This plate closes the bottom of a wood stove's welded firebox and carries 34 kg of firebrick plus about 10 kg of logs. Measured from the centre line and the firebox's front face, it fits between side walls at 299 mm left and right, a front plate ending at 5 mm and a back plate at 498 mm; the front corners have a 6 mm inside radius, and two upright walls support it at 180 mm left and right. It must pass about 1,900 mm2 of air into a duct whose inside spans 231 to 299 mm right and 5 to 45 mm back, and at least 700 mm2 into each of two 29 x 29 mm ducts in the rear corners. A flat damper slides 32 mm front to back against its hot underside. Smoke must not leak past its edges. 2,000 a year.

The plate is 6 mm S235, laser-cut flat and welded in. Strength does not set the thickness: 44 kg spread over the plate bends the 360 mm span between the supports to about 4 MPa. The thickness helps it stay flat through welding and heat, which the damper needs.

The outline is 598 x 493 mm, right up to the walls, so that the edges can be welded tight. The front corners have a 6.5 mm radius to clear the 6 mm bends.

The front port is 59 x 33 mm with 3 mm corners, 1,940 mm2. It lies wholly inside its duct, and its 33 mm length suits the damper's 32 mm stroke. The rear ports are plain 27 x 27 mm notches in the corners, 729 mm2 each. They end 2 mm inside the ducts' walls, so the ducts stand on solid plate.

The part in CadQuery (millimetres):

```python
"""Floor."""

import cadquery as cq

PLATE = 5
FLOOR_T = 6
BOX_X = 304
BOX_R = 6
WALL_X, BACK_Y = BOX_X - PLATE, 498  # inside faces
BRICK_T = 32
LINING_X, LINING_Y = WALL_X - BRICK_T, BACK_Y - BRICK_T
PORT_X = (234, 293)
PORT_Y = (11, 44)


def rect(x0, y0, x1, y1):
    return (
        cq.Workplane("XY")
        .center((x0 + x1) / 2, (y0 + y1) / 2)
        .rect(abs(x1 - x0), abs(y1 - y0))
        .extrude(FLOOR_T)
    )


floor = rect(-WALL_X, PLATE, WALL_X, BACK_Y).edges("|Z").edges("<Y").fillet(BOX_R + 0.5)
floor = floor.cut(rect(PORT_X[0], PORT_Y[0], PORT_X[1], PORT_Y[1]).edges("|Z").fillet(3))  # primary air
for side in (-1, 1):
    floor = floor.cut(rect(side * (LINING_X + 5), LINING_Y + 5, side * WALL_X, BACK_Y))  # secondary air

result = floor
```
